Job: an anchor for the strap that holds a quadcopter's battery. One stands on each side of the pack, on a 2 mm laminate plate.

Datum: the middle of the anchor on the plate's top face, x along the aircraft. Two M2 x 6 screws come up through the plate at x = ±17.8 and need threads. The strap is webbing, 15 to 20 mm wide, that must pass underneath between those screws. It pulls up with 60 N. The pack's flank is 3.3 mm to one side of the screw line. At the screws, the plate's edge is 2.4 mm to the other; between them it steps back to 0.8 mm on the pack's side of the line.

Pilots thread the strap by hand and pull it hard, so nothing may cut it. It must survive crashes on its back. Every gram counts. 10,000 a year.

With under 6 mm between pack and plate edge, the bar has to be slim, so it needs a strong metal. I mill it from 7075-T6 and anodise it.

The bar is 2.4 mm wide and 2.2 mm thick over a 30.6 mm opening. Taken as freely supported, with all 60 N at the middle, it sees 60 x 30.6 / 4 = 459 N mm. With square edges it would bear that on 1.94 mm³, at 237 MPa.

But webbing pulled hard over square edges frays and can be cut, so all four long edges have 0.5 mm radii, ramps included. That leaves 1.75 mm³ and gives 263 MPa, just over half the yield, which still holds, and the posts' stiffness lowers it further.

The gap under the bar is 3.4 mm high and stays so over 24.8 mm, enough for 20 mm webbing. Towards the posts it slopes down, which centres the strap and keeps the bar over 2 mm thick where its top ramps down.

The posts are 4.4 mm round, to hold an M2 thread. They are 4.5 mm high, and the screws reach 4 mm into them, so no tip sticks out. The top rises to 5.6 mm between ramps, and the bar blends into the posts with 1.8 mm radii.

CAD program (FreeCAD, mm):

```python
"""Strap rail. The battery strap passes under its bar. It lies along x."""

import math
import FreeCAD as App
import Part
from FreeCAD import Vector

M2 = 2
RAIL_SPAN = 35.6
RAIL_POST_D, RAIL_POST_H, RAIL_W, RAIL_H, RAIL_GAP, RAIL_RAMP = 4.4, 4.5, 2.4, 5.6, 3.4, 3
RAIL_OPENING, RAIL_KNEE, RAIL_HAUNCH, RAIL_BLEND = 30.6, 15.4, 2.4, 1.8
RAIL_EDGE_R = 0.5  # the strap is pulled hard over the bar's long edges


def rail_post():
    """The post at +x. Blends widen it from the bar's width to its round end."""
    x, r = RAIL_SPAN / 2, RAIL_POST_D / 2
    inner = RAIL_OPENING / 2
    reach = r + RAIL_BLEND
    cy = RAIL_W / 2 + RAIL_BLEND
    cx = x - math.sqrt(reach**2 - cy**2)
    centre = Vector(cx, cy, 0)
    foot = Vector(inner, cy - math.sqrt(RAIL_BLEND**2 - (inner - cx)**2), 0)
    meet = Vector(x + (cx - x) * r / reach, cy * r / reach, 0)
    middle = centre + ((foot - centre) + (meet - centre)).normalize() * RAIL_BLEND

    def across(p):
        return Vector(p.x, -p.y, 0)

    outline = Part.Wire([
        Part.LineSegment(across(foot), foot).toShape(),
        Part.Arc(foot, middle, meet).toShape(),
        Part.Arc(meet, Vector(x + r, 0, 0), across(meet)).toShape(),
        Part.Arc(across(meet), across(middle), across(foot)).toShape(),
    ])
    return Part.Face(outline).extrude(Vector(0, 0, RAIL_POST_H))


def bar_section(x, low, high):
    """A rounded rectangle across the bar."""
    w, r = RAIL_W / 2, RAIL_EDGE_R
    m = r * (1 - math.sqrt(0.5))
    p = [Vector(x, y, z) for y, z in (
        (-w + r, low), (w - r, low), (w - m, low + m), (w, low + r),
        (w, high - r), (w - m, high - m), (w - r, high),
        (-w + r, high), (-w + m, high - m), (-w, high - r),
        (-w, low + r), (-w + m, low + m),
    )]
    edges = []
    for i in range(0, 12, 3):
        edges.append(Part.LineSegment(p[i], p[i + 1]).toShape())
        edges.append(Part.Arc(p[i + 1], p[i + 2], p[(i + 3) % 12]).toShape())
    return Part.Wire(edges)


def rail_bar():
    """Its long edges are rounded. Its ramps run on into the posts."""
    sections = []
    for way, run in ((-1, 1.4), (-1, 0), (1, 0), (1, 1.4)):  # run counts in lengths of the ramp
        low, high = RAIL_GAP - run * (RAIL_GAP - RAIL_HAUNCH), RAIL_H - run * (RAIL_H - RAIL_POST_H)
        sections.append(bar_section(way * (RAIL_KNEE - RAIL_RAMP + run * RAIL_RAMP), low, high))
    return Part.makeLoft(sections, True, True)


post = rail_post()
rail = rail_bar().multiFuse([post, post.rotated(Vector(0, 0, 0), Vector(0, 0, 1), 180)])
for x in (-RAIL_SPAN / 2, RAIL_SPAN / 2):
    rail = rail.cut(Part.makeCylinder(M2 / 2, RAIL_H + 2, Vector(x, 0, -1)))

result = rail.removeSplitter()
Part.show(result)
```
